- Hinge pin at each end of the actuator that tilts a patient table.
- Datum: the middle of the joint, measured along the pin.
- The actuator's eye is 36 mm wide with a 22.1 mm bore, and swings on the pin at every tilt: about 2° at the actuator's lower end, and up to 19° at its upper end.
- On each side a steel lug reaches from 20.1 to 32.1 mm, with its hole reamed to 21.98 mm. The pin must not turn in the lugs.
- Load: 20 kN across the pin, with a factor of three against failure.
- It goes in from one side, through a 28 mm hole, and must not creep out in ten years.
- It must come out again for service.
- 800 a year.

The eye rubs on this pin under load, so I want a hard, ground surface. Hardened 22 mm shafting is sold with one, and only has to be cut off and finished at its ends.

In shear each side carries 10,000 / 380 mm² = 26 MPa. Bending is harder: 10 kN × (26.1 − 9) mm = 171 Nm on 1,045 mm³ gives 164 MPa, or about 490 MPa with the factor of three. Soft structural steel would yield there.

The pin is 76.2 mm long and stands 6 mm out of each lug. A groove 1.3 mm wide and 21 mm in diameter near each end takes a circlip, half a millimetre off the lug. The light press fit stops it turning and the clips stop it creeping. Slim tapers at the ends lead it into the reamed holes.

The part in build123d (millimetres):

```python
"""Ram pin."""

import math
from build123d import *

CLIP_GROOVE = 21
CLIP_SLOT = 1.3
X = Vector(1, 0, 0)
Z = Vector(0, 0, 1)
SIDES = (1, -1)
LOW = (Align.CENTER, Align.CENTER, Align.MIN)


def at(point, up=Z, along=None):
    """A place at a point, with its z axis toward up and its x axis along."""
    up = Vector(up).normalized()
    return Location(Plane(origin=point, z_dir=up, x_dir=along or (X if abs(up.X) < 1e-6 else Z.cross(up).normalized())))


class Via(tuple):
    """In an outline: the point that an arc passes between two corners."""


def outline(*corners):
    """A face through corners (u, v) or (u, v, radius)."""
    nodes = []
    for before, here, after in zip(corners[-1:] + corners[:-1], corners, corners[1:] + corners[:1]):
        if len(here) == 2:
            nodes.append(here)
            continue
        p = Vector(here[:2])
        a, b = (Vector(before[:2]) - p).normalized(), (Vector(after[:2]) - p).normalized()
        half = math.radians(a.get_angle(b)) / 2
        reach, middle = here[2] / math.tan(half), p + (a + b).normalized() * here[2] * (1 / math.sin(half) - 1)
        nodes += [tuple(p + a * reach)[:2], Via(tuple(middle)[:2]), tuple(p + b * reach)[:2]]
    if sum(p[0] * q[1] - q[0] * p[1] for p, q in zip(nodes, nodes[1:] + nodes[:1])) < 0:
        nodes.reverse()
    edges = []
    for p, q, r in zip(nodes, nodes[1:] + nodes[:1], nodes[2:] + nodes[:2]):
        if isinstance(q, Via):
            edges.append(Edge.make_three_point_arc(tuple(p), tuple(q), tuple(r)))
        elif not isinstance(p, Via) and math.dist(p, q) > 1e-6:
            edges.append(Edge.make_line(p, q))
    return Face(Wire(edges))


def rod(places, d, length, mode=Mode.ADD):
    """Cylinders that stand on places."""
    with Locations(*(places if isinstance(places, list) else [places])):
        Cylinder(d / 2, length, align=LOW, mode=mode)


def turned(profile, place=Pos()):
    """Revolves corners (radius, z) about the z axis of a place."""
    return revolve(place * (Plane.XZ * outline(*profile)), axis=Axis.Z.located(place))


CHEEK_T = 12
PIN_D = 22
PIN_END = 6
PIN_SHIM, EYE_W = 2, 36  # shim rings fill the gap between the eye and each lug, picked at assembly to leave 0.1
LUG_GAP = EYE_W / 2 + PIN_SHIM + 0.1
RAM_PIN_L = 2 * (LUG_GAP + CHEEK_T + PIN_END)
CLIP_FROM_END = PIN_END - 0.5  # to the groove's inner flank


def pin_profile(length):
    r, end = PIN_D / 2, length / 2
    return [(0, -end), (r - 0.5, -end), (r, 1.5 - end), (r, end - 1.5), (r - 0.5, end), (0, end)]


def clip_places(length):
    return [at((0, 0, s * (length / 2 - CLIP_FROM_END)), s * Z) for s in SIDES]


length = RAM_PIN_L

with BuildPart() as pin:
    turned(pin_profile(length))
    rod(clip_places(length), PIN_D, CLIP_SLOT, Mode.SUBTRACT)
    rod(clip_places(length), CLIP_GROOVE, CLIP_SLOT)

result = pin.part
```
